- Shell over a child's palm in a wrist-driven prosthetic hand. It carries all digits and guides their cords.
- Datum: rim plane below the wrist axis; X to the fingers, thumb at −Y.
- Limb: 50 mm wide, 30 thick, ending at X 60; lined with 3 mm foam. A separate floor closes the rim and dips 15 mm; it is 3 mm thick and held by six 2.5 × 12 mm wood screws.
- Wrist: axis at Z 9.7; cuff ears' outer faces at Y ±32.8; 8.7 mm pins.
- Finger pins, along Y at Z 7.3: X 93, 93, 89, 80 at Y −26, −9, 8, 25. Tongues are 6.6 mm wide, radius 7, and turn 95°. Pins are 5.7 mm and removable.
- Thumb pin: (45, −48.5, 7.3), axis parallel to the rim plane, 43° outward from X; turns 60°.
- Five runs of 0.8 mm cord lead from the knuckles to anchors behind the wrist, and leave the palm 17 to 19 mm above the wrist's axis.
- Rubber bands open each digit.
- Knock: 30 N on a fingertip. 40 a year, each scaled.

One shell ties the wrist, four knuckles and thumb together, so their axes keep their places. Each hand has its own scale, which rules out a mould; I print it in PLA. It lies rim down, with the layers running along the ears and knuckles.

The room inside is 66 mm wide and 26 high. The roof is about 5.4 mm thick at its rear crest, enough for 2 mm cord tunnels centred 2.9 mm below the surface. Their rear ends flare, since the cords slide there at every grip.

The ears are 5.9 mm thick and run 0.3 mm outside the cuff's. Knuckle slots are 7.2 mm wide, with 5 mm outer cheeks. The little finger's cheeks are set back 1.5 mm, so that the ring finger's pin goes in straight past them.

Tabs behind the slots hook the bands and stop the straight digits. Windows from the rim let tweezers squeeze the pins' barbs. Six pilots take the floor's screws.

The model, in CadQuery:

```python
"""Palm."""

import cadquery as cq
from math import asin, atan2, cos, degrees, hypot, radians, sin

PLAY = 0.3  # running pins on their diameter, tongues on each side
SEAT = 0.2  # on each side of keyed heads
SWING = 0.4  # between a turning end and the hollow that it turns in
LEAD_IN = 0.4
FAR = 30  # reach of a cut that runs out of a piece
KNUCKLE_FLEX = 95
THUMB_FLEX = 60
PITCH = 17
INDEX_Y = -26
KNUCKLE_X = {"index": 93, "middle": 93, "ring": 89, "little": 80}
FINGER_Y = {name: INDEX_Y + i * PITCH for i, name in enumerate(KNUCKLE_X)}
KNUCKLE_R = 7.3  # also the height of the knuckle pins over the rim
EAR_R = 9.7  # also the height of the wrist axis
THUMB_AT = (45, -48.5)
THUMB_YAW, THUMB_DIP = -133, 59
PIN_HOLE, PIN_FLAT = 6, 2.35  # the flat from the axis
TALL_HEAD = (5.8, 7.4)  # a pin's head: its width, and its height over the pin's flat
HEAD_T = 1.4
PIN_NECK = 1.8
BARB_L = 1
LEDGE = 1.2  # length of the ramp to a bore's narrow part, which the barbs catch behind and which is shorter by LEAD_IN
LEDGE_HALF = PIN_NECK + SEAT / 2  # the ledges centre the neck, so that each barb keeps a catch of 0.4 at least
LONG_REACH, SHORT_REACH = 4.6, 5.1  # of a knuckle pin into the web beyond its last slot
WINDOW = 7.6  # across a knuckle pin's barbs, with 1.4 beside each for the point of a pair of tweezers
BLADE_W, BLADE_T = 3.4, 0.9  # room for a 3 mm screwdriver, which levers the pin out
WRIST_HOLE = 9
SLOT = 7.2
CHEEK, KNUCKLE_ROOT = 5, 12  # the knuckles run back level into the dome
LITTLE_SET_BACK = 1.5  # of the little finger's cheeks, so that the ring finger's pin goes in straight past them
FIN_W = 4.6
LIP = 0.7
BAND_H = 1.3
TAB_L = 7.3
KNUCKLE_FIN_TOP = 12.5
FIN_SEAT = 9.4  # the knuckle hooks stand on ramps, which rise to this height and back them against the stop's load
TAB_RISE = 2.2  # a finger's tab climbs the dome by this much more
BAND_ROOM = 1.2  # beyond a hook's lip
REAR_R = 7
PALM_REAR, REAR_BLEND = 10, 1
DOME = [(PALM_REAR, 0, -39.3, 39.3, 0, 31.6, 21, 21), (27, 0, -39.7, 40, -2, 32.3, 21.5, 21),
        (43, 2, -40.2, 40, -5, 33.4, 21, 21), (57, 5, -40.4, 39.5, -8, 34, 20, 20.5),
        (68, 8, -39.2, 38, -10, 31.8, 17, 18.5), (78, 11, -36.6, 35.4, -10, 26.4, 14.5, 14.5),
        (86, 12, -33.6, 32.4, -10, 19.4, 12, 10.5), (93, 12, -30, 30.4, -10, 11.5, 6, 6)]
ROOM_HALF, ROOM_TOP, ROOM_CORNER, ROOM_CROWN = 33, 26, 13, 70
ROOM = [(44, 0, 0, ROOM_HALF, ROOM_TOP, ROOM_CORNER), (56, 5, -1.5, 32, 27, 14), (66, 9, -2.5, 30, 24.5, 14), (73, 12, -3, 26, 18.5, 12)]
EAR_IN, EAR_OUT, EAR_ROOT = 33.1, 39, 19.5
BOSS_W, BOSS_ROOT = 19.4, (-12, -23)  # from the thumb pin to where the front and the rear cheek run into the palm
BOSS_BLEND = 2
BOSS_ROWS = [(4.5, 0, 0, 1.2), (8, 0.3, 0.2, 2.5), (11.5, 1.6, 1.2, 4), (14.2, 4.2, 3, 4.4), (15.8, 7.5, 5.2, 3.6), (16.4, 10.5, 7.2, 2)]
STRAP_HOLE, STRAP_HOLES = 2.5, [(25, 5.5, -1, 0), (22, 22, -1, 30), (25, 5.5, 1, 0), (47, 5.5, 1, 0)]  # x, z, side, dip
CORD, TUNNEL = 0.8, 2
CORD_GROOVE = 2.3
SADDLE_R = 3 * CORD
FLARE_R, FLARE_ANGLE = 3, 42  # the bell mouth of each tunnel in the roof's rear edge
TUNNEL_DEPTH = 2.9  # below the dome
TUNNEL_STATIONS = 24
RISER = [(-6, -0.4), (-8.1, 4.5), (-11.2, 8.4)]  # behind a knuckle pin
RISER_MOUTH = [(-6.6, -7.4), (-12.2, 8), (-11, 8), (-5, -0.4)]  # opens it backward, so that the cord's lever grows to 8 as the knuckle shuts
THUMB_HORN = (-8.8, -1.3)
THUMB_RISER = [(-12, -7.6), (-12.1, 0.5), (-11.8, 8)]
THUMB_MOUTH = [THUMB_HORN, (-12, THUMB_HORN[1]), (-12, -7.6), (-6.6, -7.6)]  # opens that riser under the horn
SLIT_W, SLIT_EYE = 1.6, 2.6  # the thumb's slit starts in a round eye
FUNNEL_W, FUNNEL_AHEAD, FUNNEL_BEHIND = 7, 3.5, 2  # a finger's in a funnel from its band pocket
EXIT_Y = {"index": -10, "middle": -2, "ring": 10, "little": 18, "thumb": -19}
THUMB_WAY = [(50.5, -34), (45, -28), (31, -22)]
RIM_MIDDLE = 35.8
FLOOR_SCREWS = [(17, -RIM_MIDDLE), (31, -RIM_MIDDLE), (79.4, -17.5), (17, RIM_MIDDLE), (36, RIM_MIDDLE), (55, 34.5)]
FLOOR_PILOT = 2.1
FLOOR_PILOT_L = 10.5
BOSS = cq.Location((*THUMB_AT, KNUCKLE_R), (0, 0, 1), THUMB_YAW)
KNUCKLE = {name: cq.Location((x, FINGER_Y[name], KNUCKLE_R)) for name, x in KNUCKLE_X.items()}
THUMB_BASE = BOSS * cq.Location((0, 0, 0), (0, 1, 0), THUMB_DIP)
FINGERS = list(KNUCKLE)
DIGITS = [*FINGERS, "thumb"]
INVERTED = cq.Location((0, 0, 0), (0, 1, 0), 180)
REVERSED = cq.Location((0, 0, 0), (0, 0, 1), 180)
CHEEK_FACE = SLOT / 2 + CHEEK
LONG_PIN = CHEEK + PITCH + SLOT + LONG_REACH
SHORT_PIN = CHEEK + SLOT + SHORT_REACH
LONG_PIN_AT = KNUCKLE["index"] * cq.Location((0, -CHEEK_FACE, 0)) * INVERTED
SHORT_PINS_AT = [KNUCKLE[name] * cq.Location((0, CHEEK_FACE, 0)) * REVERSED * INVERTED for name in ("ring", "little")]
THUMB_PIN_AT = BOSS * cq.Location((0, BOSS_W / 2, 0)) * REVERSED * INVERTED


def flexed(x, z, angle):
    """Where a point of a segment lies once its joint has closed by the angle."""
    a = radians(angle)
    return x * cos(a) + z * sin(a), z * cos(a) - x * sin(a)


def across(x, skew=0, y=0):
    """A section plane across the hand, turned to follow the stepped knuckles."""
    a = radians(skew)
    return cq.Plane((x, y, 0), (-sin(a), cos(a), 0), (cos(a), sin(a), 0))


def crown_angle(half, corner, crown):
    return degrees(asin((half - corner) / (crown - corner)))


def arch(plane, half, top, corner, crown, foot):
    """Upright sides, two corner arcs and a crown arc."""
    a = radians(crown_angle(half, corner, crown))
    spring = top - crown + (crown - corner) * cos(a)
    y, z = crown * sin(a), top - crown + crown * cos(a)
    middle = radians(45) - a / 2
    corner_y, corner_z = half - corner + corner * cos(middle), spring + corner * sin(middle)
    return (
        cq.Workplane(plane)
        .moveTo(-half, spring)
        .lineTo(-half, foot)
        .lineTo(half, foot)
        .lineTo(half, spring)
        .threePointArc((corner_y, corner_z), (y, z))
        .threePointArc((0, top), (-y, z))
        .threePointArc((-corner_y, corner_z), (-half, spring))
        .close()
    )


def block(x0, x1, width, z0, z1, y=0):
    return cq.Workplane(origin=(x0, y, z0)).box(x1 - x0, width, z1 - z0, centered=(False, True, False))


def pin_seat(length, head=TALL_HEAD):
    """Head pocket, bore with a flat and a lead-in, two ramped ledges that the barbs snap past, and the counterbore that they open in."""
    r, step = PIN_HOLE / 2, length - BARB_L - SEAT
    ramp = step - LEDGE + LEAD_IN
    pocket = (head[0] + 2 * SEAT, head[1] + SEAT + PLAY / 2)
    flat = cq.Workplane(origin=(0, 0, -PIN_FLAT - PLAY / 2))
    ledge = (
        cq.Workplane()
        .polyline([(LEDGE_HALF, step), (LEDGE_HALF, ramp), (LEDGE_HALF + LEDGE, ramp - LEDGE), (LEDGE_HALF + LEDGE, step)])
        .close()
        .extrude(r, both=True)
    )
    return (
        cq.Workplane(cq.Plane((0, 0, 0), (0, 0, -1), (1, 0, 0)))
        .polyline([(0, HEAD_T), (r + LEAD_IN, HEAD_T), (r, HEAD_T + LEAD_IN), (r, step), (0, step)])
        .close()
        .revolve(360, (0, 0, 0), (0, 1, 0))
        .intersect(flat.box(pocket[0], 2 * length, pocket[1], centered=(True, True, False)))
        .union(flat.box(pocket[0], 2 * HEAD_T, pocket[1], centered=(True, True, False)))
        .cut(ledge)
        .cut(ledge.mirror("YZ"))
        .union(cq.Workplane("XZ", origin=(0, step, 0)).circle(r + SEAT / 2).extrude(step - length - SWING))
    )


def running_bore(hole, width):
    """A bore along Y with a lead-in at both mouths."""
    r, w = hole / 2, width / 2
    return (
        cq.Workplane()
        .polyline([(0, -w), (r + LEAD_IN, -w), (r, LEAD_IN - w), (r, w - LEAD_IN), (r + LEAD_IN, w), (0, w)])
        .close()
        .revolve(360, (0, 0, 0), (0, 1, 0))
    )


def hook(stop, end, root, seat, top, rise=0):
    """A band hook: its square end is the joint's straight stop, its round end has a lip over the band."""
    way, span = (1 if end > stop else -1), abs(end - stop)
    lean = atan2(rise, span - LIP)
    under_lip = seat + BAND_H + SEAT
    rows = [(root, LIP), (under_lip, LIP), (under_lip + LIP, 0), (top - LEAD_IN, 0), (top, LEAD_IN)]
    sections = []
    for z, inset in rows:
        half, centre = FIN_W / 2 - inset, span / cos(lean) - FIN_W / 2
        plane = cq.Plane((stop, 0, z), (way * cos(lean), 0, sin(lean)), (-way * sin(lean), 0, cos(lean)))
        sections.append(
            cq.Workplane(plane)
            .moveTo(centre, half)
            .lineTo(0, half)
            .lineTo(0, -half)
            .lineTo(centre, -half)
            .threePointArc((centre + half, 0), (centre, half))
            .close()
            .val()
        )
    return cq.Workplane(obj=cq.Solid.makeLoft(sections, True))


def band_pocket(start, end, floor, corner=3, slope=0):
    """floor: its height over the pin, from where it rises by the slope."""
    stretch = hypot(1, slope)
    outline = cq.Workplane().center(stretch * (start + end) / 2, 0).rect(stretch * abs(end - start), SLOT).val()
    outline = outline.fillet2D(corner, outline.Vertices())
    plane = cq.Plane((0, 0, floor), (1, 0, slope), (-slope, 0, 1))
    return cq.Workplane(obj=cq.Solid.extrudeLinear(outline.moved(plane.location), [], cq.Vector(0, 0, FAR / 2)))


def pole_spline(plane, poles):
    """A cubic B-spline with ten poles and even knots, through its points at the knots."""
    p = [cq.Vector(*pole) for pole in poles]
    points = [p[0]]
    for k in range(1, 7):
        before, after = (1 / 4 if k == 1 else 1 / 6), (1 / 4 if k == 6 else 1 / 6)
        points.append(p[k] * before + p[k + 1] * (1 - before - after) + p[k + 2] * after)
    points.append(p[-1])
    tangents = [(p[1] - p[0]) * 3, (p[-1] - p[-2]) * 3]
    return cq.Workplane(plane).spline(points, tangents=tangents, parameters=list(range(8)), scale=False)


def dome():
    sections = []
    for x, skew, y0, y1, crest, top, shoulder0, shoulder1 in DOME:
        halves = [[(y, 0), (y, 0.45 * s), (y, s), (y + 0.22 * (crest - y), s + 0.58 * (top - s)), (y + 0.68 * (crest - y), top)]
                  for y, s in ((y0, shoulder0), (y1, shoulder1))]
        poles = [(y / cos(radians(skew)), z) for y, z in halves[0] + halves[1][::-1]]
        sections.append(pole_spline(across(x, skew), poles).close().val())
    return cq.Solid.makeLoft(sections)


shell = dome()
skin = cq.Workplane(obj=shell).faces(">Z").val()


def under_dome(x, y):
    """The point of a tunnel that keeps its depth below the dome."""
    upright = cq.Edge.makeLine(cq.Vector(x, y, -FAR), cq.Vector(x, y, 2 * FAR))
    point = max((v.Center() for v in upright.intersect(shell).Vertices()), key=lambda p: p.z)
    return cq.Vector(x, y, point.z - TUNNEL_DEPTH / abs(skin.normalAt(point).z))


def tendon_way(name):
    """From the back of a knuckle slot, up behind the tab and through the roof to its rear edge."""
    if name == "thumb":
        base, riser, plan = BOSS, THUMB_RISER, THUMB_WAY
    else:
        base, riser, x, y = KNUCKLE[name], RISER, KNUCKLE_X[name], FINGER_Y[name]
        start = x + RISER[-1][0]
        plan = [(start + (PALM_REAR - start) * t, y + (EXIT_Y[name] - y) * t) for t in (0.12, 0.3, 0.5, 0.75)]
    mouth = under_dome(PALM_REAR + 1, EXIT_Y[name])
    points = [
        *(cq.Vector(*(base * cq.Location((x, 0, z))).toTuple()[0]) for x, z in riser),
        *(under_dome(*at) for at in plan),
        mouth - cq.Vector(2, 0, 0),
    ]
    return cq.Edge.makeSpline(points), points


def tunnel(path):
    sections = []
    for t in (i / TUNNEL_STATIONS for i in range(TUNNEL_STATIONS + 1)):
        along = path.tangentAt(t)
        plane = cq.Plane(path.positionAt(t), along.cross(cq.Vector(1, 0, 1)), along)
        sections.append(cq.Workplane(plane).circle(TUNNEL / 2).val())
    return cq.Solid.makeLoft(sections)


def bell_mouth():
    """Rounds a tunnel's end, where the cord slides at every grip; X points into the tunnel."""
    throat, depth = TUNNEL / 2 - 0.1, FLARE_R * sin(radians(FLARE_ANGLE))
    a = radians(FLARE_ANGLE)
    return (
        cq.Workplane()
        .moveTo(depth, throat)
        .threePointArc((depth - FLARE_R * sin(a / 2), throat + FLARE_R * (1 - cos(a / 2))), (0, throat + FLARE_R * (1 - cos(a))))
        .lineTo(-1, throat)
        .lineTo(-1, 0)
        .lineTo(depth, 0)
        .close()
        .revolve(360, (0, 0, 0), (1, 0, 0))
    )


def threading_slit(name, points):
    """Opens the tunnel's bend to the outside, so that the cord can be led round it."""
    a, b = points[len(RISER) - 1], points[len(RISER) + (name == "thumb")]
    run = cq.Vector(b.x - a.x, b.y - a.y, 0)
    length, climb = run.Length, b.z - a.z
    back = 0 if name == "thumb" else -2.5
    slit = (
        cq.Workplane(cq.Plane(a, run, run.cross(cq.Vector(0, 0, 1))))
        .polyline([(back, 0), (0.5, 0), (length / 2, 0.75 * climb), (length, climb), (length, FAR), (back, FAR)])
        .close()
        .extrude(SLIT_W / 2, both=True)
    )
    mouth = (
        cq.Workplane("XZ")
        .polyline(THUMB_MOUTH if name == "thumb" else RISER_MOUTH)
        .close()
        .extrude(CORD_GROOVE / 2, both=True)
    )
    if name == "thumb":
        mouth = mouth.cut(cq.Workplane("XZ").moveTo(*THUMB_HORN).circle(SADDLE_R).extrude(CORD_GROOVE, both=True))
        entry = cq.Workplane(origin=(a.x, a.y, a.z + TUNNEL / 2)).circle(SLIT_EYE / 2)
    else:
        behind = run.normalized() * FUNNEL_BEHIND
        entry = (
            cq.Workplane(origin=(a.x, a.y, KNUCKLE_R + KNUCKLE_FIN_TOP))
            .polyline([(FUNNEL_AHEAD, -FUNNEL_W / 2), (FUNNEL_AHEAD, FUNNEL_W / 2), (behind.x, behind.y)])
            .close()
        )
    return slit.union(mouth.val().moved(KNUCKLE.get(name, BOSS))).union(entry.extrude(FAR / 2))


def knuckle_slot(flex):
    """The room that a rear tongue sweeps."""
    r = REAR_R + SWING
    a = radians(flex) / 2
    return (
        cq.Workplane("XZ")
        .moveTo(0, r)
        .threePointArc((-r * cos(a), r * sin(a)), flexed(0, -r, flex))
        .lineTo(*flexed(2 * r, -r, flex))
        .lineTo(2 * r, -2 * r)
        .lineTo(2 * r, r)
        .close()
        .extrude(SLOT / 2, both=True)
    )


def thumb_boss():
    sections = []
    for z, end, inset, corner in BOSS_ROWS:
        x, half = KNUCKLE_R - end, BOSS_W / 2 - inset
        root = (BOSS_ROOT[0] + inset / 4, half)
        points = [(x, -half), (x, half), root, (BOSS_ROOT[1] + inset / 2, -half)]
        plan = cq.Face.makeFromWires(cq.Wire.makePolygon([cq.Vector(*p) for p in points], close=True))
        plan = plan.fillet2D(corner, cq.Workplane(obj=plan).vertices(">X").vals())
        plan = plan.fillet2D(1.2 * half, cq.Workplane(obj=plan).vertices(cq.NearestToPointSelector((*root, 0))).vals())
        sections.append(plan.outerWire().moved(cq.Location((0, 0, z))))
    below = (
        cq.Workplane("XZ")
        .moveTo(KNUCKLE_R, 0)
        .lineTo(FAR, 0)
        .lineTo(FAR, -FAR)
        .lineTo(0, -FAR)
        .lineTo(0, -KNUCKLE_R)
        .threePointArc((KNUCKLE_R * cos(radians(45)), -KNUCKLE_R * sin(radians(45))), (KNUCKLE_R, 0))
        .close()
        .extrude(FAR, both=True)
    )
    return (
        cq.Workplane(obj=cq.Solid.makeLoft(sections))
        .union(cq.Solid.extrudeLinear(sections[0], [], cq.Vector(0, 0, -KNUCKLE_R - BOSS_ROWS[0][0])))
        .cut(below)
    )


# the knuckles stand in three steps: index with middle, ring, little
edges = [INDEX_Y - CHEEK_FACE, *(FINGER_Y[name] + CHEEK_FACE for name in FINGERS[1:])]
steps = list(zip(list(KNUCKLE_X.values())[1:], edges, edges[1:]))
barrels = [(x - LITTLE_SET_BACK * (x == KNUCKLE_X["little"]), y0, y1) for x, y0, y1 in steps]
room = [arch(across(x, skew, y), half, top, corner, ROOM_CROWN, -1) for x, skew, y, half, top, corner in ROOM]

palm = cq.Workplane(obj=shell).faces("<X").edges(">Z").fillet(REAR_BLEND)
boss = thumb_boss().val().moved(BOSS)


def joins_boss(edge):
    """Whether an edge runs where the thumb's boss meets the dome, above the rim."""
    middle = cq.Vertex.makeVertex(*edge.positionAt(0.5).toTuple())
    return edge.Center().z > 1 and shell.distance(middle) < 0.01 and boss.distance(middle) < 0.01


palm = palm.union(boss).edges().filter(joins_boss).fillet(BOSS_BLEND)
for i, (x, y0, y1) in enumerate(steps):
    palm = palm.cut(block(x, x + FAR, 4 * FAR, -1, FAR, y0 + 2 * FAR - FAR * (i == 0)))
for x, y0, y1 in barrels:
    palm = palm.union(
        cq.Workplane("XZ", origin=(x, y1, KNUCKLE_R))
        .moveTo(0, -KNUCKLE_R)
        .lineTo(-KNUCKLE_R, -KNUCKLE_R)
        .lineTo(-KNUCKLE_R, 0)
        .threePointArc((KNUCKLE_R * cos(radians(45)), KNUCKLE_R * sin(radians(45))), (0, -KNUCKLE_R))
        .close()
        .extrude(y1 - y0)
    )
front = [(x, y) for x, *sides in barrels for y in sides]
palm = palm.union(
    cq.Workplane()
    .polyline([(front[0][0] - KNUCKLE_ROOT, edges[0]), *front, (front[-1][0] - KNUCKLE_ROOT, edges[-1])])
    .close()
    .extrude(2 * KNUCKLE_R)
)

# room for the wearer's palm
room_loft = cq.Solid.makeLoft([section.val() for section in room])
palm = palm.cut(room[0].extrude(-ROOM[0][0])).cut(room_loft)

# wrist ears
for y in (-EAR_IN, EAR_OUT):
    palm = palm.union(
        cq.Workplane("XZ", origin=(0, y, 0))
        .moveTo(0, 0)
        .lineTo(2 * PALM_REAR, 0)
        .lineTo(2 * PALM_REAR, EAR_R)
        .lineTo(PALM_REAR, EAR_ROOT)
        .lineTo(0, 2 * EAR_R)
        .threePointArc((-EAR_R, EAR_R), (0, 0))
        .close()
        .extrude(EAR_OUT - EAR_IN)
    )
for side in (1, -1):
    palm = palm.cut(running_bore(WRIST_HOLE, EAR_OUT - EAR_IN).translate((0, side * (EAR_IN + EAR_OUT) / 2, EAR_R)))

# Pin seats. Each has a window from the rim, in which tweezers pinch both barbs at once
# The long pin is then drawn by its proud head, and the thumb's is pushed out by a blade behind its end.
for at, length, behind in ((LONG_PIN_AT, LONG_PIN, SWING), (THUMB_PIN_AT, BOSS_W, SWING + BLADE_T),
                           *((at, SHORT_PIN, SWING) for at in SHORT_PINS_AT)):
    window = (
        cq.Workplane(origin=(0, length - BARB_L - SEAT, -PIN_HOLE / 2 - SEAT))
        .box(WINDOW, SEAT + BARB_L + behind, FAR, centered=(True, False, False))
    )
    palm = palm.cut(pin_seat(length).val().moved(at)).cut(window.val().moved(at))

# A notch lets the blade in behind each short pin's head; the little finger comes off before the ring finger
notch = (
    cq.Workplane(origin=(0, 0, PIN_HOLE / 2 + BLADE_T))
    .box(BLADE_W, 2 * (HEAD_T + BLADE_T), FAR, centered=(True, True, False))
)
for at in SHORT_PINS_AT:
    palm = palm.cut(notch.val().moved(at))

# band tabs and knuckle slots
for bases, rise, flex in ((list(KNUCKLE.values()), TAB_RISE, KNUCKLE_FLEX), ([THUMB_BASE], 0, THUMB_FLEX)):
    slope = (FIN_SEAT + rise - REAR_R) / (LIP - TAB_L)
    pocket, slot = band_pocket(-TAB_L - BAND_ROOM - 0.5, KNUCKLE_R, REAR_R, 1, slope), knuckle_slot(flex)
    hollow = pocket.union(slot).val()
    tab = hook(0, -TAB_L, REAR_R - 1, FIN_SEAT, KNUCKLE_FIN_TOP, rise).cut(slot).val()
    for base in bases:
        palm = palm.cut(hollow.moved(base))
    for base in bases:
        palm = palm.union(tab.moved(base))

for name in DIGITS:
    path, points = tendon_way(name)
    palm = palm.cut(threading_slit(name, points)).cut(tunnel(path))
    # where the tunnel leaves the roof's rear edge
    inward = path.tangentAt(1) * -1
    mouth = cq.Plane(points[-1] + cq.Vector(1, 0, 0), inward, inward.cross(cq.Vector(0, 1, 0)))
    palm = palm.cut(bell_mouth().val().moved(mouth.location))

# pilots for the floor's screws, in the middle of the side walls, and one in the web between index and middle
palm = palm.cut(cq.Workplane().pushPoints(FLOOR_SCREWS).circle(FLOOR_PILOT / 2).extrude(FLOOR_PILOT_L, both=True))

# holes for a palm strap, the other way of holding the limb
strap_hole = cq.Workplane("XZ").circle(STRAP_HOLE / 2).extrude(EAR_OUT / 2, both=True).val()
for x, z, side, dip in STRAP_HOLES:
    palm = palm.cut(strap_hole.moved(cq.Location((x, side * EAR_OUT, z), (1, 0, 0), side * dip)))

result = palm
```
